A 124 mm mecanum wheel is built from two halves, and this is the half next to the gearbox; 1,000 are needed a year. Take the wheel's middle plane as datum, with z toward the gearbox. Eleven 2 mm pins cross that plane at 45 degrees on a 52.5 mm radius, the first of them at 0 degrees; seen from the gearbox, they lean counterclockwise as they near it. Each pin ends 26.8 mm from its roller's middle, and the roller itself ends at 23.5 mm. Pins go in from the other half and must be removable. A steel hub brings a 12 mm hexagon from z = 28 to 21 and a 6.95 mm stem from z = 21 through the middle plane to z = -2.5. The other half has three cups for 2.9 mm tapping screws on a 23 mm radius, at 0 and ±130.9 degrees; their floors, 6.8 mm across, lie at z = 8, and their mouths at z = 10. A pin carries up to 38 N across and its roller 28 N along it; the hub brings 0.95 N m. Nothing may pass z = 30.

With eleven slanted seats in each piece and 1,000 pieces a year, this is a moulding, in ABS with 2.5 mm walls.

The wall zigzags. Each 4.5 mm lug stands square to its pin, and a ramp leads on to the next. Both slopes open along the axle, so two mould halves are enough. The pin holes would each need a slide, so they are drilled in a jig: a 2.05 mm pocket, 3 mm deep, stops the pin, and a 1.5 mm hole behind it admits a punch. On the 2.6 mm below the pocket's countersink, bearing pressure is 38 / (2 × 2.6) = 7 MPa. The lug's face leaves the roller 0.3 mm of end play on this side.

A boss reaches z = 28 and holds the hexagon socket, 12.1 mm across flats. The bore below is cored small and reamed to 7 mm, because it sets how true the wheel runs. Three 6.5 mm posts enter the cups and take the screws. A 1.5 mm drum and three ribs tie the face to the middle.

The part in build123d (millimetres):

```python
"""Right inner shell."""

from functools import cache
from math import cos, radians, sin, tan
from build123d import *

DRAFT = 1
WHEEL_R = 62
WHEEL_W = 50
ROLLERS = 11
ROLLER_STEP = 360 / ROLLERS
ROLLER_ANGLE = 45
ROLLER_CIRCLE_R = 52.5
CORE_L = 44
BUSH_FLANGE_T = 1
CORE_DRAFT = 0.5
THRUST_H = 0.5
ROLLER_PLAY = 0.3
ROLLER_PIN_DEPTH = 3
LUG_HOLE, LUG_MOUTH, KNOCK_OUT_D = 2.05, 2.8, 1.5
SHELL_WALL, LUG_T = 2.5, 4.5
LUG_IN = CORE_L / 2 + BUSH_FLANGE_T + THRUST_H + ROLLER_PLAY
FACE_Z = WHEEL_W / 2
RIM_R, RIM_DRAFT = 56, 6
LOBE_R, LOBE_CIRCLE_R, LOBE_ANGLE = 6, 53, 19
VALLEY_ANGLE, VALLEY_SLOPE = 25, 35
DISH_R, DISH_DEPTH = 32, 4
WHEEL_BOSS_D, WHEEL_BOSS_Z = 20, 28
DRUM_R, DRUM_WALL, RIB_T, RIB_Z = 38, 1.5, 1.2, 6
INNER_TUBE_D = 12
WHEEL_BORE = 7
WHEEL_BORE_CORED = 6.4
SHELL_SCREW_R, SHELL_SCREW_ANGLES = 23, (0, 4 * ROLLER_STEP, -4 * ROLLER_STEP)  # uneven: the shells close one way only
RIB_ANGLES = (2 * ROLLER_STEP, 180, -2 * ROLLER_STEP)
POST_D = 6.5
POST_Z = 8
POST_PILOT = 2.3
HUB_AF = 12
HUB_PLAY = 0.1
HUB_HEX_L = 7
STEM_CHAMFER = 0.5
SOCKET_Z = WHEEL_BOSS_Z - HUB_HEX_L


def polar(r, angle):
    return r * cos(radians(angle)), r * sin(radians(angle))


def half_section(*points):
    """A profile of (radius, z) points, to revolve about z."""
    with BuildSketch(Plane.XZ) as section:
        with BuildLine():
            Polyline(*points, close=True)
        make_face()
    return section.sketch


def drafted(d, z0, z1, grows=1, draft=DRAFT):
    """A round boss or core, d across at z0, that grows or shrinks by the draft on its way to z1."""
    far = d / 2 + grows * abs(z1 - z0) * tan(radians(draft))
    with BuildPart() as boss:
        revolve(half_section((0, z0), (d / 2, z0), (far, z1), (0, z1)), Axis.Z)
    return boss.part


def roller_plane(k, hand=1):
    """Origin in the middle of roller k, z along its pin."""
    lean, rise = polar(1, 90 - ROLLER_ANGLE)
    return Plane(Rot(0, 0, k * ROLLER_STEP) * Plane((ROLLER_CIRCLE_R, 0, 0), x_dir=(1, 0, 0), z_dir=(0, hand * lean, rise)).location)


def valley(lug_wall, ramp_wall):
    """The wedge between a lug and the ramp to the next one, deepened by the two walls."""
    lug = roller_plane(0).offset(LUG_IN + LUG_T)
    way, across = Vector(*polar(1, VALLEY_ANGLE)), Vector(*polar(1, VALLEY_ANGLE + 90))
    floor = [lug.intersect(Axis(way * r, (0, 0, 1))) for r in (DISH_R, RIM_R)]
    climb = across * cos(radians(VALLEY_SLOPE)) + Vector(0, 0, sin(radians(VALLEY_SLOPE)))
    ramp = Plane(floor[0], z_dir=(floor[1] - floor[0]).cross(climb))
    with BuildPart() as wedge:
        with BuildSketch():
            with Locations(polar(WHEEL_R + 8, VALLEY_ANGLE)):
                Rectangle(2 * (WHEEL_R - 12), WHEEL_R, rotation=VALLEY_ANGLE)
        extrude(amount=FACE_Z + 1)
        split(bisect_by=lug.offset(-lug_wall))
        split(bisect_by=ramp.offset(-ramp_wall))
    return wedge.part


def dished(r, wall):
    """A disc with the wheel's dished face, that much below the outside."""
    top = FACE_Z - wall
    return half_section((0, 0), (r, 0), (r, top), (DISH_R, top), (WHEEL_BOSS_D / 2, top - DISH_DEPTH), (0, top - DISH_DEPTH))


@cache
def shell_room(r=WHEEL_R + 4):
    """All that lies behind the shell's wall."""
    with BuildPart() as room:
        revolve(dished(r, SHELL_WALL), Axis.Z)
        with PolarLocations(0, ROLLERS):
            add(valley(LUG_T, SHELL_WALL), mode=Mode.SUBTRACT)
    return room.part


@cache
def shell_skin():
    """The outside of a shell as one solid: lobed rim, dished face, eleven valleys."""
    with BuildPart() as skin:
        add(drafted(2 * RIM_R, FACE_Z, 0, draft=RIM_DRAFT))
        with PolarLocations(LOBE_CIRCLE_R, ROLLERS, LOBE_ANGLE):
            add(drafted(2 * LOBE_R, FACE_Z, 0, draft=RIM_DRAFT))
        revolve(dished(WHEEL_R + 4, 0), Axis.Z, mode=Mode.INTERSECT)
        with PolarLocations(0, ROLLERS):
            add(valley(0, 0), mode=Mode.SUBTRACT)
    return skin.part


@cache
def shell_body(tube_d):
    """What both shells share: the zigzag wall, the drum, the tube in the middle and three ribs."""
    top, lean = FACE_Z - SHELL_WALL / 2, tan(radians(DRAFT))
    with BuildPart() as body:
        add(shell_skin())
        add(shell_room(), mode=Mode.SUBTRACT)
        inner = DRUM_R - DRUM_WALL
        revolve(half_section((inner, 0), (DRUM_R, 0), (DRUM_R + top * lean, top - 1), (inner - top * lean, top - 1)), Axis.Z)
        add(drafted(tube_d, 0, top - DISH_DEPTH))
        for angle in RIB_ANGLES:
            with BuildSketch(Plane.XY.offset(RIB_Z)):
                with Locations(Rot(0, 0, angle) * Pos(tube_d / 2 - 1, 0)):
                    Rectangle(inner + DRUM_WALL / 2 - tube_d / 2 + 1, RIB_T, align=(Align.MIN, Align.CENTER))
            extrude(amount=top - RIB_Z, taper=-0.6)
        add(shell_skin(), mode=Mode.INTERSECT)
    return body.part


SHELL_SCREWS = [polar(SHELL_SCREW_R, a) for a in SHELL_SCREW_ANGLES]
POST_TOP = FACE_Z - SHELL_WALL - 1
SPRUE_Z = SOCKET_Z - STEM_CHAMFER - 0.2  # top of the web that closes the inner shell's bore as moulded


def hub_socket():
    """The hexagon, with a lead-in at its mouth and another for the stem in its floor."""
    with BuildPart() as socket:
        with BuildSketch(Plane.XY.offset(SOCKET_Z)):
            RegularPolygon((HUB_AF + HUB_PLAY) / 2, 6, major_radius=False)
        extrude(amount=HUB_HEX_L, taper=-0.55)
        add(drafted(HUB_AF, WHEEL_BOSS_Z - 1.2, WHEEL_BOSS_Z, draft=45))
        add(drafted(WHEEL_BORE + 2 * STEM_CHAMFER, SOCKET_Z, SPRUE_Z, grows=-1, draft=45))
    return socket.part


@cache
def inner_moulding():
    with BuildPart() as shell:
        add(shell_body(INNER_TUBE_D))
        add(drafted(WHEEL_BOSS_D - 0.5, WHEEL_BOSS_Z, FACE_Z - DISH_DEPTH - 1, draft=1.5))
        with Locations(*SHELL_SCREWS):
            add(drafted(POST_D, POST_Z, POST_TOP + 0.5))
            add(drafted(POST_PILOT + 0.1, POST_Z, POST_TOP - 1.5, grows=-1, draft=0.5), mode=Mode.SUBTRACT)
        add(hub_socket(), mode=Mode.SUBTRACT)
        add(drafted(WHEEL_BORE_CORED, 0, SOCKET_Z - SHELL_WALL, grows=-1, draft=CORE_DRAFT), mode=Mode.SUBTRACT)
    return shell.part


def lug_face(k, outside, hand=1):
    """Where pin k passes a face of its lug; z points out of the plastic."""
    face = roller_plane(k, hand).offset(LUG_IN + LUG_T * outside)
    return face if outside else Plane(face.origin, face.x_dir, -face.z_dir)


def lug_hole(depth):
    mouth = (LUG_MOUTH - LUG_HOLE) / 2
    with BuildPart() as hole:
        revolve(half_section((0, mouth), (LUG_MOUTH / 2 + mouth, mouth), (LUG_HOLE / 2, -mouth), (LUG_HOLE / 2, -depth), (0, -depth)), Axis.Z)
    return hole.part


@cache
def make_right_inner_shell():
    """Each pin stops in a pocket, and is knocked out again through the small hole behind it."""
    with BuildPart() as shell:
        add(inner_moulding())
        Hole(WHEEL_BORE / 2)
        with Locations(*[lug_face(k, False) for k in range(ROLLERS)]):
            add(lug_hole(ROLLER_PIN_DEPTH), mode=Mode.SUBTRACT)
            Cylinder(KNOCK_OUT_D / 2, LUG_T + 1, align=(Align.CENTER, Align.CENTER, Align.MAX), mode=Mode.SUBTRACT)
    return shell.part


result = make_right_inner_shell()
```
